- Joins the rear pivots of four ladder steps along one side, so that they stay parallel and fold together.
- Pivots, from the lowest: four in a straight line, 260.7 mm apart. The first, second and fourth pins are 6 mm at the link. The third is 10 mm, because it also carries another part outside the link.
- Inside: the steps' skirts pass 2 mm from the link's inner face. At each pivot, a washer 20 mm across fills this gap and lies flat on the link.
- Outside, at the third pivot: another such washer lies flat on the link.
- Folded, the link's edge comes to rest against 22 mm round spacers, so a wide link makes a thicker ladder.
- Load between pivots: 1,610 N of pull, or 300 N of push when someone stands on a step's front edge.
- Damp rooms; 120,000 a year.

The pull is easy; the push decides the shape. A flat strip of 18 x 2 mm steel buckles over 260.7 mm at π² × 210,000 × 12/260.7² = 366 N, too close to the 300 N it has to take. A thicker strip would cost weight along its whole length. Instead, a rib is pressed between each two holes, which raises the second moment of area from 12 to about 28 mm⁴.

The rib stands 1.5 mm proud towards the steps and so fits the 2 mm gap. It ends 12.5 mm from the hole centres, which leaves flat faces for the washers.

In S355, the weakest section is at the third hole, 10.4 mm across: 1,610/(7.6 × 2) = 106 MPa. The other holes are 6.4 mm. The play allows for the coating. Width stays at 18 mm so that the ladder folds flat, and the ends are round. The strip is blanked, pierced, ribbed and powder coated.

The part in OpenSCAD (millimetres):

```openscad
// Side link.

$fn = 96;

FRONT_LEAN = 23;
RISE = 240;
LINK_W = 18;
LINK_T = 2;
// the rib's flat top, and its distance from a hole
RIB_W = 5;
RIB_H = 1.5;
RIB_END = 14;
PIVOT_HOLE = 10.4;
HOLE = 6.4;
LEG_COS = cos(FRONT_LEAN);
PITCH = RISE / LEG_COS;
LINK_HOLES = [HOLE, HOLE, PIVOT_HOLE, HOLE];  // the third turns on the 10 mm pin
eps = 0.01;

// A rib between each two holes, standing on z = 0.
// Its flanks run on below by eps, to overlap the face it stands on.
module ribs(pitch, holes) {
    for (k = [0 : holes - 2])
        hull()
            for (x = [k * pitch + RIB_END + RIB_W / 2,
                      (k + 1) * pitch - RIB_END - RIB_W / 2])
                translate([x, 0, -eps])
                    cylinder(h = RIB_H + eps, r1 = RIB_W / 2 + RIB_H + eps, r2 = RIB_W / 2);
}

module strip(pitch, holes) {
    length = pitch * (len(holes) - 1);
    linear_extrude(LINK_T)
        difference() {
            hull()
                for (x = [0, length])
                    translate([x, 0]) circle(d = LINK_W);
            for (k = [0 : len(holes) - 1])
                translate([k * pitch, 0]) circle(d = holes[k]);
        }
}

difference() {
    union() {
        strip(PITCH, LINK_HOLES);
        translate([0, 0, LINK_T]) ribs(PITCH, len(LINK_HOLES));
    }
    ribs(PITCH, len(LINK_HOLES));
}
```
